Winding in 73 mm of 0.8 mm polyethylene cord closes a prosthetic hand, and this part does it on a 4 mm shaft that gives up to 0.82 N m; at least 200 N of pull is wanted, and an overload can reach 290 N. Along the shaft, from the face of the clutch's bearing, the clutch's lid has a 7 mm bore as far as 2 mm, a pressure plate with a 14 mm bore lies at 2.2 to 4.2 mm, a flat for an M3 set screw is centred at 14.8 mm, the loaded cord leaves at 22.1 mm, and a bearing bracket begins at 24.7 mm. The part also fixes the shaft's position against that first bearing's 4 mm inner ring, which is 5.3 mm across outside. The frame's floor is 11.2 mm from the axis. Plan for 20 a year.

Pull and torque set the radius: 0.82 N m / 200 N allows 4.1 mm at most. The cord's centre runs at 3.8 mm, which gives 215 N, on a drum of 6.8 mm diameter. That leaves 1.4 mm of wall round the shaft. It is turned from 7075, with bore and drum in one chucking.

Winding 73 mm takes 3.1 turns. Three more never unwind: at a friction of 0.1 they cut 290 N to about 44 N at the knot. The drum is 6.2 mm wide and holds all of them in one layer.

An 11 mm flange closes the drum below, and an 11 mm hub above. The hub gives the M3 set screw 3.5 mm of thread. Opposite it, a 1 mm hole parallel to the axis brings the cord up to its knot on top.

From there a slim sleeve of 5.8 mm runs through the pressure plate and, with 0.6 mm all round, into the lid's bore. It ends in a 5.2 mm collar that touches only the bearing's inner ring.

CAD program (CadQuery, mm):

```python
"""Capstan."""

import cadquery as cq

TENDON_D = 0.8
SHAFT_D = 4
PLATE_Z = 69
SET_SCREW = (3, 4)
COLLAR_D = 5.2
RING_H = 9
LID_T = 2.4
CAPSTAN_R, CAPSTAN_Z, CAPSTAN_W, CAPSTAN_FLANGE, CAPSTAN_HUB = 3.8, 37, 6.2, 0.7, (11, 5.8, 45.5)  # hub: diameter, sleeve, its top
ANCHOR_R = 4.1
ANCHOR_HOLE = 1
RING_Z = PLATE_Z - RING_H
LID_BEARING_Z = RING_Z - LID_T
CAPSTAN_SCREW_Z = CAPSTAN_Z + 5.8


def capstan_profile():
    """z = 0 in the middle of the drum. The sleeve locates the shaft at the lid's bearing; the bracket's bearing floats."""
    hub, sleeve, hub_top = CAPSTAN_HUB
    half, drum, low, top = CAPSTAN_W / 2, CAPSTAN_R - TENDON_D / 2, -CAPSTAN_W / 2 - CAPSTAN_FLANGE, LID_BEARING_Z - 0.05 - CAPSTAN_Z
    steps = [(hub / 2, -half), (drum, half), (hub / 2, hub_top - CAPSTAN_Z), (sleeve / 2, top - 0.5), (COLLAR_D / 2, top)]
    starts = [low] + [z for _, z in steps]
    return [(SHAFT_D / 2, low), *((r, z) for (r, end), start in zip(steps, starts) for z in (start, end)), (SHAFT_D / 2, top)]


set_screw = (
    cq.Workplane("XZ", origin=(0, 0, CAPSTAN_SCREW_Z - CAPSTAN_Z))
    .circle(SET_SCREW[0] / 2)
    .extrude(-CAPSTAN_HUB[0])
)
anchor = (
    cq.Workplane("XY", origin=(0, -ANCHOR_R, CAPSTAN_W / 2))
    .circle(ANCHOR_HOLE / 2)
    .extrude(CAPSTAN_HUB[2] - CAPSTAN_Z)
)

result = (
    cq.Workplane("XZ")
    .polyline(capstan_profile())
    .close()
    .revolve(360, (0, 0, 0), (0, 1, 0))
    .cut(set_screw)
    .cut(anchor)
)
```
